Two servo motors hang through a notch in the 10 mm aluminium tail plate of a robot arm, shafts up. In the arm the plate stands on edge and the shafts lie level; up here means out along them. Each needs a mount, 100 a year in all. The motor has a 60 mm square face with a 50 mm pilot and four M5 clearance holes on a 70 mm circle. Its face lies 31 mm above the plate, whose edge runs 33 to 34 mm from the shaft axis. The motor must slide 2 mm each way, square to that edge, to tension its belt. That belt pulls about 130 N at peak, besides its tension, up to 26.5 mm above the motor's face. Beside one motor a belt wheel of 50 mm radius, its axis 95 mm from the shaft's, turns 8.5 mm above the face. The motor sheds about 25 W, which should leave through the plate, as the air round it is warm.

Heat decides the shape. A bent sheet bracket would hold the motor but conduct poorly, so I mill the mount from solid 6061 with a block for a foot. The foot is 42 by 20 mm and 31 mm high, and drops 25 x 0.031 / (167 x 0.00084) = 5.5 K.

The plate over the motor is 7 mm thick, which leaves 1.5 mm under the belt wheel. It has a 50.02 mm bore for the pilot and four M5 threads, so the screws come from the motor's side and nothing stands up near the belt.

The foot starts 32 mm from the shaft axis, 2 mm clear of the motor. Two M5 threads in its sole, 26 mm apart and 12 mm deep, take screws from below through slots in the tail plate. The belt pulls 57.5 mm above that sole. Even tightened to 130 N in each span, twice what keeps the slack one taut at peak, it loads the shaft with no more than 260 N. Tipping over the front edge, 10 mm from the screws, that puts 1500 N on the pair, which is still light work for M5.

The part in FreeCAD (millimetres):

```python
"""Motor mount."""

import math
import FreeCAD as App
import Part
from FreeCAD import Vector

PITCH = {3: 0.5, 4: 0.7, 5: 0.8, 6: 1, 8: 1.25}
LEAD_IN = 0.5
SLIP = 0.02  # play of the motor's pilot, added to the bore
SERVO_SIDE = 60
SERVO_PILOT = 50
SERVO_BOLTS = 35
MOUNT_T, MOUNT_FOOT_X, MOUNT_FOOT_L, MOUNT_FOOT_W, MOUNT_SCREWS = 7, 42, 20, 42, 13
BEAM_OUT = 110
TAIL_T = 10
TAIL_TOP = BEAM_OUT + TAIL_T
TAIL_MOTOR_Z = 151
Z = Vector(0, 0, 1)


def polar(r, angle, about=(0, 0)):
    return about[0] + r * math.cos(math.radians(angle)), about[1] + r * math.sin(math.radians(angle))


def circle_of(count, r, start=0, about=(0, 0)):
    return [polar(r, start + 360 * k / count, about) for k in range(count)]


SERVO_HOLES = circle_of(4, SERVO_BOLTS, 45)
MOUNT_HOLES = [(MOUNT_FOOT_X, a * MOUNT_SCREWS) for a in (-1, 1)]


def level(spots, z):
    return [(x, y, z) for x, y in spots]


def drill(spots, d, depth, way=-Z):
    return [Part.makeCylinder(d / 2, depth, Vector(*spot), way) for spot in spots]


def tap(spots, d, depth, way=-Z):
    """Blind threads, with the tap drill three pitches deeper."""
    return drill(spots, d, depth, way) + drill(spots, round(d - PITCH[d], 1), depth + 3 * PITCH[d], way)


def sink(spots, d, depth, way=-Z):
    """Lead-ins and countersinks of 90 degrees, d across at the face."""
    return [Part.makeCone(d / 2, d / 2 - depth, depth, Vector(*spot), way) for spot in spots]


def rounded_plate(corners, thickness):
    """A plate on z = 0 from corners (x, y, radius)."""
    points = [Vector(x, y, 0) for x, y, r in corners]
    plate = Part.Face(Part.makePolygon(points + points[:1])).extrude(Z * thickness)
    for x, y, r in corners:
        middle = Vector(x, y, thickness / 2)
        plate = plate.makeFillet(r, [e for e in plate.Edges if e.CenterOfMass.distanceToPoint(middle) < 0.001])
    return plate


def mount_foot():
    height = TAIL_MOTOR_Z - TAIL_TOP
    corner = Vector(MOUNT_FOOT_X - MOUNT_FOOT_L / 2, -MOUNT_FOOT_W / 2, -height)
    foot = Part.makeBox(MOUNT_FOOT_L, MOUNT_FOOT_W, height, corner)
    return foot.makeFillet(2, [e for e in foot.Edges if e.BoundBox.ZLength > height / 2])


def make_motor_mount():
    """A servo hangs from it; its solid foot leads the motor's heat into the tail plate.
    The origin lies on the shaft axis in the motor's face, z along the shaft and x toward the foot."""
    side, foot, end = SERVO_SIDE / 2, MOUNT_FOOT_W / 2, MOUNT_FOOT_X + MOUNT_FOOT_L / 2
    half = [(-side, side, 5), (side, side, 3), (side + 2, foot, 7), (end, foot, 2)]
    plate = rounded_plate(half + [(x, -y, r) for x, y, r in half[::-1]], MOUNT_T)
    mount = plate.fuse(mount_foot()).removeSplitter()
    cuts = drill([(0, 0, MOUNT_T)], SERVO_PILOT + SLIP, MOUNT_T)
    cuts += sink([(0, 0, 0)], SERVO_PILOT + SLIP + 2 * LEAD_IN, LEAD_IN, Z)
    cuts += drill(level(SERVO_HOLES, MOUNT_T), 5, MOUNT_T)
    cuts += tap(level(MOUNT_HOLES, TAIL_TOP - TAIL_MOTOR_Z), 5, 12, Z)
    for tool in cuts:
        mount = mount.cut(tool)
    return mount.removeSplitter()


result = make_motor_mount()
Part.show(result)
```
